Body of a 2U cable manager; it carries patch cords across a rack and holds a snap-on cover. Datum: panel centre, on the post faces.

- Rack: panel 482.6 x 88.1 mm; M6 screws at ±232.55 and ±38.1 mm; nothing behind the posts; 88.9 mm of height available.
- Cords: 24 from above and 24 from below, up to 7 mm thick, laid in from the front; out at both ends, and to the rear with 20 mm plugs.
- Cover: 434 mm long, pressed on from the front. Its two inward noses are 81.2 mm apart, 59.5 mm forward. Behind them, hooks of 0.8 mm inside radius, centred ±40.6 mm and 62.75 mm forward, seat this part's edges. Slots 10 mm long at ±208.6 mm along the hooks are there to stop it sliding.
- This part supplies the snap's spring.
- Load: 50 N of cords on the lower side, centred 31 mm forward.
- Mass: 0.8 kg at most.
- Indoors; standard tooling, no welding; 4,000 a year.

Cords must drop in from the front and the cover needs two springy edges, so I fold a channel from one blank and slot its walls. Each wall has 16 fingers, 16.8 mm wide, with 11 mm slots between them.

The fingers lean in by 35° and flare out to tips 84.2 mm across. The noses push the plain tips in by 1.5 mm, and the hooks keep 0.7 mm of that as grip. Tabs 8 mm long on the end fingers enter the cover's slots with 2 mm of play.

The slots stop 20 mm from the back, leaving a strip that joins the fingers. Two 155 x 27 mm openings pass the plugs; the 46 mm web between them stiffens the plate.

The sheet is 1 mm S355-class steel, laser-cut, brake-folded and powder-coated. At 1.5 mm it would weigh about 0.9 kg, over the limit. Notches 4 mm wide end the wall bends, so the ears stay flat and do not tear.

The model, in CadQuery:

```python
"""Duct."""

from math import cos, radians, sin
import cadquery as cq

DUCT_T = 1
DUCT_R = 1.5
LENGTH = 434  # walls and cover
DEPTH = 70  # from the back of the plate to the face of the fitted cover
PANEL_W, PANEL_H, EAR_R = 482.6, 88.1, 2
BOLT_X, BOLT_Y = 465.1, 76.2
BOLT_SLOT_L, BOLT_SLOT_W = 13, 6.5
WINDOW_L, WINDOW_W, WINDOW_WEB = 155, 27, 46  # cords pass to the rear
RELIEF_W, RELIEF_DEPTH = 4, 4.5
FINGERS = 16
SLOT_W, SLOT_ROOT = 11, 20
KNEE_Z = 48.5
NECK_L, NECK_ANGLE = 13, 35
FLARE_L, TIP_R = 7, 3
TAB_W, TAB_H, TAB_FLANK = 8, 0.8, 75  # latch tab on each end finger; its flanks stop the cover lengthwise
PITCH = (LENGTH + SLOT_W) / FINGERS
FINGER_W = PITCH - SLOT_W
TAB_X = LENGTH - FINGER_W  # between the two tabs of a wall
WINDOW_X = WINDOW_L + WINDOW_WEB


def step(point, length, angle):
    """The point (y, z) of a section that lies so far from another, at an angle from +y."""
    return point[0] + length * cos(radians(angle)), point[1] + length * sin(radians(angle))


FOOT = (PANEL_H - DUCT_T) / 2, DUCT_T / 2
KNEE = FOOT[0], KNEE_Z
NECK = step(KNEE, NECK_L, 90 + NECK_ANGLE)
TIP = step(NECK, FLARE_L, NECK_ANGLE)


def mitre(point, offset, angle_in, angle_out):
    """The sharp corner of a sheet face, offset to the left of a bend in its middle line."""
    half_turn = radians(angle_out - angle_in) / 2
    return step(point, offset / cos(half_turn), (angle_in + angle_out) / 2 + 90)


def sheet_face(offset):
    """Corners of one face of the sheet, from the foot to the tip."""
    return [
        mitre(FOOT, offset, 0, 90),
        mitre(KNEE, offset, 90, 90 + NECK_ANGLE),
        mitre(NECK, offset, 90 + NECK_ANGLE, NECK_ANGLE),
        mitre(TIP, offset, NECK_ANGLE, NECK_ANGLE),
    ]


def corners_at(part, *points):
    """The edges centred at the given points of the section, on both sides."""
    return part.edges().filter(
        lambda e: any(abs(abs(e.Center().y) - y) + abs(e.Center().z - z) < 0.01 for y, z in points)
    )


# Channel
inner = sheet_face(DUCT_T / 2)
outer = sheet_face(-DUCT_T / 2)
half = outer + inner[::-1]
duct = (
    cq.Workplane("YZ")
    .polyline(half + [(-y, z) for y, z in reversed(half)])
    .close()
    .extrude(LENGTH / 2, both=True)
)
duct = corners_at(duct, inner[0], inner[1], outer[2]).fillet(DUCT_R)
duct = corners_at(duct, outer[0], outer[1], inner[2]).fillet(DUCT_R + DUCT_T)

# Cord slots, and round corners on the fingers that they leave
cord_slots = (
    cq.Workplane("XZ")
    .center(0, SLOT_ROOT + DEPTH / 2)
    .rarray(PITCH, 1, FINGERS - 1, 1)
    .slot2D(DEPTH, SLOT_W, 90)
    .extrude(PANEL_H, both=True)
)
duct = duct.cut(cord_slots)
duct = corners_at(duct, TIP).fillet(TIP_R)

# Latch tabs
tab_plane = cq.Plane(
    origin=(0, *TIP),
    xDir=(1, 0, 0),
    normal=(0, -sin(radians(NECK_ANGLE)), cos(radians(NECK_ANGLE))),
)
tab_section = (
    cq.Sketch()
    .push([(-TAB_X / 2, TAB_H / 2), (TAB_X / 2, TAB_H / 2)])
    .trapezoid(TAB_W, TAB_H, TAB_FLANK)
)
tabs = cq.Workplane(tab_plane).placeSketch(tab_section).extrude(DUCT_T / 2, both=True)
duct = duct.union(tabs).union(tabs.mirror("XZ"))

# Ears
ears = (
    cq.Workplane()
    .rect(PANEL_W, PANEL_H)
    .extrude(DUCT_T)
    .edges("|Z")
    .fillet(EAR_R)
    .cut(cq.Workplane().rect(LENGTH, PANEL_H).extrude(DUCT_T))
)
duct = duct.union(ears)

# Rack slots, windows and bend reliefs
openings = (
    cq.Workplane()
    .rarray(BOLT_X, BOLT_Y, 2, 2)
    .slot2D(BOLT_SLOT_L, BOLT_SLOT_W)
    .rarray(WINDOW_X, 1, 2, 1)
    .slot2D(WINDOW_L, WINDOW_W)
    .rarray(LENGTH + RELIEF_W, PANEL_H, 2, 2)
    .slot2D(2 * RELIEF_DEPTH, RELIEF_W, 90)
    .extrude(DUCT_T)
)
result = duct.cut(openings)
```
